At one end of a rail cart, a current collector hangs over each rail. Make the front and roof of the box that shields it from boots and grit; separate side plates and a fixing angle will be joined to it.

Measured from the rail's centre line, the rail's top and the cart's end plate, the box must clear these:
- the collector with its leads, from 133 mm inward to 68 mm outward, 107 mm out from the end plate, and 152 mm above the rail when its brush lifts
- the bush that takes the leads through the end plate, to 141 mm inward
- a limit switch, on one side of the cart only, to 105 mm outward and 154 mm above the rail
- that switch's lever, which swings in a plane 117 mm outward

The angle on the roof is 30 mm high and must stay below the deck's surface, at 205 mm. Keep 15 mm above the rail. A reflective film of 200 x 128 mm goes on the front. One design serves both sides, 60 a year.

Front and roof are one piece of 3 mm S235, laser cut and folded once. At 60 a year a fold costs no tool, and it saves the most exposed weld.

The width of 260 mm runs from 145 mm inward to 115 mm outward. That covers leads, bush and switch with 3 mm side plates inside, the inner one 1 mm clear of the bush, and stops 2 mm short of the lever. Since the switch's room is there on both sides, the same piece fits left and right.

It starts 25 mm above the rail and is 135 mm high. The roof's underside is then at 157 mm, 3 mm over the switch, and the angle on top ends at 190 mm, below the deck. The fold has a 6 mm outer radius, so 129 mm of the front is flat, just enough for the film. The front stands 178 mm out, well clear of the leads.

The model, in build123d:

```python
"""Far cover.

x = 0 is the box's middle, 15 mm inward of the rail's centre line; y = 0 is the end plate, with the front toward -y;
z = 0 is the box's lower edge, 25 mm above the rail's top.
"""

from build123d import *

CUT = Mode.SUBTRACT
COVER_L = 178
COVER_T = 3
FAR_COVER = (260, 135)


def knee(length, height, radius, plane):
    """A rectangle to the left of the origin, with its upper left corner rounded."""
    with BuildSketch(plane) as outline:
        Rectangle(length, height, align=(Align.MAX, Align.MIN))
        fillet(outline.vertices().group_by(Axis.Y)[-1].sort_by(Axis.X)[0], radius)
    return outline.sketch


def make_fold(width, height, length, thick):
    """Face and top of a casing in one fold; the top ends on y = 0."""
    with BuildPart() as fold:
        extrude(knee(length, height, 2 * thick, Plane.YZ), width / 2, both=True)
        extrude(knee(length - thick, height - thick, thick, Plane.YZ), width / 2, both=True, mode=CUT)
    return fold.part


result = make_fold(*FAR_COVER, COVER_L, COVER_T)
```
